Design the carrier that joins an encoder's glass disc and a ring magnet to the end of a servo motor's shaft. Positions are rearward from the shaft's shoulder.

- Shaft: shoulder 9.6 mm across, then a stub of 7.99 mm, 5.5 long, with an M3 thread in its end.
- Disc: 32 x 1 mm, bore 12.02; its rear face lies at 6.1. Its centre must be within 0.03 mm of the shaft's.
- Magnet: ring 16 x 2 mm, bore 11.06, from 2.8 to 4.8, with room for glue in its bore.
- The sensor begins at 6.6, outside radius 11.3. A board stands at 8.0, with an 8 mm hole on the axis.
- Speed up to 6,000 rpm; inertia counts.
- 50,000 a year.

The disc's centring is what matters, so the seats for disc and magnet face the same way as the bore and are turned with it in one chucking. Aluminium 6061 cuts cleanly and adds little inertia.

The bore is 8 mm on the 7.99 mm stub and the disc seat 12 mm in a 12.02 mm bore. At these sizes, half of both plays puts the disc up to 0.015 mm off centre. The limit of 0.03 mm leaves as much again for tolerances, so those of the four diameters may add no more than 0.03 mm to the two plays together, less twice any offset of the stub from the shaft's axis and of the disc seat from the bore. The disc lies on an 18 mm flange, which gives the glue a ring 3 mm wide and stays 2.3 mm inside the sensor. The magnet goes on an 11 mm barrel, with 0.03 mm all round for glue, against its own small shoulder.

The bore ends in a 1.5 mm floor with a 3.4 mm hole for the centre screw. That floor lies 0.3 mm beyond the stub, so the screw pulls the front face onto the shaft's shoulder and sets the disc's height. The rear end, at 7.3, stays 0.7 mm short of the board.

CAD program (build123d, mm):

```python
"""Encoder hub. z = 0 is the motor's mounting face, 89.5 ahead of the shaft's shoulder; rearward is -z."""

from build123d import *

EDGE = 0.3  # edge break and lead-in
TIE_HOLE = 3.4
TAIL_Z = -89.5
STUB_D = 8
HUB_D, HUB_END_Z, HUB_FLOOR, HUB_FLANGE_D = 11, -96.8, 1.5, 18
DISC_Z = -95.6
DISC_SEAT_D = 12
COUNTER_Z = -94.3


def half_section(*points):
    """A section of (radius, z) points, to be revolved about z."""
    with BuildSketch(Plane.XZ) as section:
        Polygon(*points, align=None)
    return section.sketch


def hub_profile():
    """The seats for the counter magnet and the disc face the same way as the bore, and are turned with it."""
    hub, seat, flange = HUB_D / 2, DISC_SEAT_D / 2, HUB_FLANGE_D / 2
    return [(hub - EDGE, TAIL_Z), (hub, TAIL_Z - EDGE), (hub, COUNTER_Z), (seat - EDGE / 2, COUNTER_Z), (seat, COUNTER_Z - EDGE), (seat, DISC_Z), (flange, DISC_Z), (flange, HUB_END_Z)]


floor = HUB_END_Z + HUB_FLOOR
with BuildPart() as hub:
    revolve(half_section(*hub_profile(), (TIE_HOLE / 2, HUB_END_Z), (TIE_HOLE / 2, floor), (STUB_D / 2, floor), (STUB_D / 2, TAIL_Z - EDGE), (STUB_D / 2 + EDGE, TAIL_Z)), Axis.Z)

result = hub.part
```
